This block closes the driven end of a 100 mm wide ball-screw module and takes the screw's thrust, up to 3,350 N either way. Measure y from the module's middle and z from the bed.

- Profile, on the inner face: M6 threads at y ±35.5, z 12.5 and y ±38, z 102.5; reamed 6 mm pin holes at y ±22, z 11.
- Screw axis: z 71. Two bearings, each 15 × 32 × 9, start 15 mm inside the outer face. A sleeve threaded M35 × 1.5 clamps their outer rings.
- Coupling housing, on the outer face: four M5 screws at y ±10.5, z 71 ± 18.2.
- Two buffers with 12 mm stems, 8 long, on the inner face at y ±21, z 55.
- Cover strip clamp, on the inner face: one M4 screw at y 0, z 113.3.

Dry chips and dust. We need 120 a year.

The block has to hold the bearing pair square to the screw and in line with the rails. I mill it from 6061, 60 × 100 × 119 mm, with the bearing seat and the outer face cut in one holding.

The 32 mm seat ends on a shoulder 33 mm inside the outer face, where the 15 mm offset and two 9 mm bearings end. The bore behind it is 26 mm, which leaves a 3 mm ledge for the outer ring. The M35 thread lies in front of the seat.

Four counterbored M6 screws share the thrust. It acts at z 71, nearer the upper pair, so the upper two take about 1,090 N each and the lower two about 590 N each. The counterbores leave 33 mm under the heads, so 50 mm screws reach 17 mm into the profile. Two pins pressed 8 mm deep set the position.

The housing's M5 threads pass the M35 thread with only 1 mm of metal between. That is the thinnest place. A shallow groove, 66 mm long, lies across the top.

The part in FreeCAD (millimetres):

```python
"""Base drive block."""

import math
import FreeCAD as App
import Part
from FreeCAD import Vector

PITCH = {3: 0.5, 4: 0.7, 5: 0.8, 6: 1.0, 35: 1.5}
CLEARANCE = {3: 3.4, 4: 4.5, 5: 5.5, 6: 6.6}
COUNTERBORE = {3: 6.5, 4: 8, 5: 9.5, 6: 11}
DRILL_POINT, LARGEST_DRILL = 140, 20  # larger holes are milled, and end flat
LEAD_IN = 0.5
DOWEL = 6
PRESS = 0.02
PX = Vector(1, 0, 0)
NX = Vector(-1, 0, 0)


class Holes:
    """Like holes that are drilled one way. kind: clear, tap, ream, flat or seat (a bored fit)."""

    def __init__(self, kind, d, at, way, depth, head_d=0, head_depth=0):
        self.kind = kind
        self.d = d
        self.at = at  # where they enter
        self.way = way
        self.depth = depth
        self.head_d = head_d  # counterbore
        self.head_depth = head_depth

    @property
    def core(self):
        """The drill: its diameter and the depth of its full width."""
        if self.kind == "tap":
            return round(self.d - PITCH[self.d], 2), self.depth + 1.7 * PITCH[self.d]
        if self.kind == "ream":
            return round(self.d) - 0.2, self.depth + 0.5
        return self.d, self.depth


def clear(m, at, way, depth, sunk):
    return Holes("clear", CLEARANCE[m], at, way, depth, COUNTERBORE[m], sunk)


def tapped(m, at, way, grip):
    """Blind, for a screw that goes in by grip."""
    return Holes("tap", m, at, way, round(grip + 1.6 * PITCH[m], 1))


def pressed(d, at, way, depth):
    return Holes("ream", d - PRESS, at, way, depth)


def grid(xs, ys, zs):
    return [Vector(x, y, z) for x in xs for y in ys for z in zs]


def both(v):
    return (-v, v)


def on_circle(d, angles):
    return [(d / 2 * math.cos(math.radians(a)), d / 2 * math.sin(math.radians(a))) for a in angles]


def drill(part, *sets):
    """Cuts sets of holes into the part."""
    for h in sets:
        core_d, core_depth = h.core
        lead = {"ream": 0.3, "seat": LEAD_IN}.get(h.kind, 0)
        for p in h.at:
            cutters = [Part.makeCylinder(h.d / 2, h.depth, p, h.way)]
            if lead:
                cutters.append(Part.makeCone(h.d / 2 + lead, h.d / 2, lead, p, h.way))
            if h.head_depth:
                cutters.append(Part.makeCylinder(h.head_d / 2, h.head_depth, p, h.way))
            if h.kind in ("tap", "ream"):
                cutters.append(Part.makeCylinder(core_d / 2, core_depth, p, h.way))
                if core_d <= LARGEST_DRILL:
                    tip = core_d / 2 / math.tan(math.radians(DRILL_POINT / 2))
                    cutters.append(Part.makeCone(core_d / 2, 0, tip, p + h.way * core_depth, h.way))
            for cutter in cutters:
                part = part.cut(cutter)
    return part


BIG_BEARING = (15, 32, 9, 20.4)  # fixed pair: bore, outside, width, outside of the inner ring
BEARING_SUNK = 15
SLEEVE_THREAD = 35
SLEEVE_TAP = 9
HOUSING_BOLTS = on_circle(42, (30, 150, 210, 330))
BASE_W = 100
BASE_AXIS = 71
DRIVE_T = 60
DRIVE_H = 119
DRIVE_GROOVE = (41, 66, 3, 3)  # across the drive block's top: from the inner face, length, width, depth
BASE_PORTS = [(s * y, z) for y, z in ((35.5, 12.5), (38, 102.5)) for s in (-1, 1)]
BASE_PINS = (22, 11)  # pins that put the end blocks' bearings in line with the rails
BAR_Z = 113.3


def fixed_end(bearing, x, height, thickness):
    """Holes from a drive block's outer face: way for the screw, thread for the retaining sleeve, bearing seat, threads for the housing."""
    bolts = [Vector(x, b, height + a) for a, b in HOUSING_BOLTS]
    centre = Vector(x, 0, height)
    sleeve = Holes("tap", SLEEVE_THREAD, [centre], NX, SLEEVE_TAP)
    step = sleeve.core[1]
    return [
        Holes("flat", bearing[1] - 6, [centre], NX, thickness),
        sleeve,
        Holes("seat", bearing[1], [centre + NX * step], NX, BEARING_SUNK + 2 * bearing[2] - step),
        tapped(5, bolts, NX, 10),
    ]


BIG_BUFFER = 12
BIG_BUFFER_AT = (21, 55)
BUFFER_SUNK = 8
END_GRIP = 33
DRIVE_SCREWS = clear(6, [Vector(DRIVE_T, y, z) for y, z in BASE_PORTS], NX, DRIVE_T, DRIVE_T - END_GRIP)
DRIVE_BUFFERS = Holes("flat", BIG_BUFFER, grid([0], both(BIG_BUFFER_AT[0]), BIG_BUFFER_AT[1:]), PX, BUFFER_SUNK)
DRIVE_PINS = pressed(DOWEL, grid([0], both(BASE_PINS[0]), BASE_PINS[1:]), PX, 8)
DRIVE_HOLES = [DRIVE_SCREWS, DRIVE_BUFFERS, DRIVE_PINS, *fixed_end(BIG_BEARING, DRIVE_T, BASE_AXIS, DRIVE_T), tapped(4, [Vector(0, 0, BAR_Z)], PX, 7)]

x, length, width, depth = DRIVE_GROOVE
p = Part.makeBox(DRIVE_T, BASE_W, DRIVE_H, Vector(0, -BASE_W / 2, 0))

r = width / 2
y = length / 2 - r
a = Vector(x + r, -y, DRIVE_H)
b = Vector(x + r, y, DRIVE_H)
c = Vector(x - r, y, DRIVE_H)
d = Vector(x - r, -y, DRIVE_H)
slot = Part.Wire([
    Part.LineSegment(a, b).toShape(),
    Part.Arc(b, Vector(x, length / 2, DRIVE_H), c).toShape(),
    Part.LineSegment(c, d).toShape(),
    Part.Arc(d, Vector(x, -length / 2, DRIVE_H), a).toShape(),
])
p = p.cut(Part.Face(slot).extrude(Vector(0, 0, -depth)))
p = drill(p, *DRIVE_HOLES)

result = p.removeSplitter()
Part.show(result)
```
